A benchtop screwdriving robot has an open-bottomed base that holds its electrics. This part closes the base from below and carries the electrics tray.

Datum: middle of the base's front edge; x right, y to the rear.

- Base: 440 mm wide, y 0 to 500. Its side flanges have M4 threads at x ±200, y 16, 172, 328 and 484.
- Four rubber feet, 30 mm across and 12 mm high, have M6 studs that screw into the same flanges at x ±200, y 60 and 440.
- A console stands ahead of the base to y −87; its folded lower lip ends at y −67. Close this space too.
- Tray: 7 kg with its electrics, on four M4 posts at x ±168, y 38 and 432.
- A 60 mm fan at the rear draws air through the base. Its open ring is 2,000 mm²; let that air in ahead of the tray, which starts at y 20.
- An earth connection at x −50, y 475.
- 200 a year.

The brief asks for a flat floor with holes, so I laser-cut it from 3 mm DC01 and powder-coat it. No bends are needed, because the base's flanges stiffen its long edges.

It measures 440 × 584 mm and runs forward to y −84, under the console's lip. Eight 4.5 mm holes take the M4 screws. Four 6.6 mm holes let the feet's studs reach the flanges, so the machine's weight passes straight through the sheet and does not bend it.

The tray stands on pressed-in standoffs, in 7.1 mm holes. Each carries about 17 N, 32 mm from the screw line. Taking only a 50 mm strip, that is 17 × 32 / (50 × 3² / 6) = 7 MPa.

Sixteen slots of 45 × 4 mm, centred at y −25, let air in under the console. They open about 2,800 mm², more than the fan's ring. The 4 mm earth hole takes a pressed stud, and the coat is masked there.

CAD program (CadQuery, mm):

```python
"""Bottom panel."""

import cadquery as cq


def pm(half, middle=0):
    return (middle - half, middle + half)


def row(count, pitch, middle=0):
    return tuple(middle + (k - (count - 1) / 2) * pitch for k in range(count))


def grid(xs, ys):
    """Every point of the given coordinates."""
    return [(x, y) for x in xs for y in ys]


CLEARANCE = {3: 3.4, 4: 4.5, 5: 5.5, 6: 6.6}
STANDOFF_HOLE = {3: 4.2, 4: 7.1}
BASE_W = 440
BASE_L = 500
FLANGE_X = BASE_W / 2 - 20
BOTTOM_T, BOTTOM_FRONT, BOTTOM_SCREWS_Y, FOOT_Y = 3, -84, row(4, 156, BASE_L / 2), pm(190, BASE_L / 2)
BOTTOM_EARTH = (-50, 475)
TRAY_Y = 235
TRAY_POSTS = grid(pm(168), pm(197, TRAY_Y))

panel = (
    cq.Workplane("XY")
    .box(BASE_W, BASE_L - BOTTOM_FRONT, BOTTOM_T, centered=(True, False, False))
    .translate((0, BOTTOM_FRONT, -BOTTOM_T))
    .edges("|Z")
    .fillet(3)
)

panel = (
    panel.faces(">Z")
    .workplane(origin=(0, 0, 0))
    .pushPoints(grid(pm(FLANGE_X), BOTTOM_SCREWS_Y))
    .hole(CLEARANCE[4])
    .pushPoints([BOTTOM_EARTH])
    .hole(4)
    .pushPoints(grid(pm(FLANGE_X), FOOT_Y))
    .hole(CLEARANCE[6])
    .pushPoints(TRAY_POSTS)
    .hole(STANDOFF_HOLE[4])
    .pushPoints(grid(row(16, 14), (-25,)))
    .slot2D(45, 4, 90)
    .cutThruAll()  # air intake
)

result = panel
```
